- Carries one corner of a removable sheet-metal body on a vehicle's welded frame, and sets where that corner lies.
- Datum: the inside corner where an upright side plate meets the outer face of a cross plate, at the side plate's top edge. The support face is level with that edge; the cross plate rises 20 mm higher.
- The body's own lug is 4 mm thick and 20 mm wide. It starts 4 mm from the cross plate and runs out over the side plate's top edge. Its 9 mm hole for an M5 screw is 25 mm from the side plate and 14 mm from the cross plate. A 15 mm washer, 2 mm thick, lies on it.
- Its 6.3 mm locating hole is 9 mm from the side plate and 14 mm from the cross plate; a 6 mm dowel must stand there.
- Load: about 50 N of body weight, and the screw's clamp.
- 800 needed a year, for use indoors.

The support point lies in a corner between two plates, so the lug is a small gusset welded to both: 6 mm S235, 38 × 26 mm, laser-cut. Held on two edges, it hardly notices 50 N. Both welds are fillets on its underside, since a bead on top of the joint with the side plate would hold up the body's lug.

The thickness is set by the thread. Six millimetres give an M5 screw 7.5 turns, and a 12 mm screw ends flush after passing the washer and the body's lug.

The dowel's hole is 5.97 mm for a press fit. It is 16 mm from the screw, so the washer's edge stays 5.5 mm clear of the dowel.

Welding would pull finished holes out of place. The thread and the dowel's hole are therefore made after the frame is welded, in one jig for all four lugs. The dowels locate the body, and the screw only clamps it through its large hole.

The model, in build123d:

```python
"""Frame lug. A gusset between side member and bulkhead, on which a shell lug rests; the origin is on its screw."""

from build123d import *

SHELL_PILOT = (6, 16)
DOWEL_PRESS = 0.03
PLATE = 6
MEMBER_X = 350
BULKHEAD_Y = 364
PILOT_AT = (16, 0)
SHELL_LUG_AT = (325, 384)
FRAME_LUG = (38, 26)

with BuildPart() as lug:
    with BuildSketch():
        with Locations((MEMBER_X - SHELL_LUG_AT[0], BULKHEAD_Y + PLATE - SHELL_LUG_AT[1])):
            Rectangle(*FRAME_LUG, align=(Align.MAX, Align.MIN))
    extrude(amount=PLATE)
    Hole(5 / 2)
    with Locations(PILOT_AT):
        Hole((SHELL_PILOT[0] - DOWEL_PRESS) / 2)

result = lug.part
```
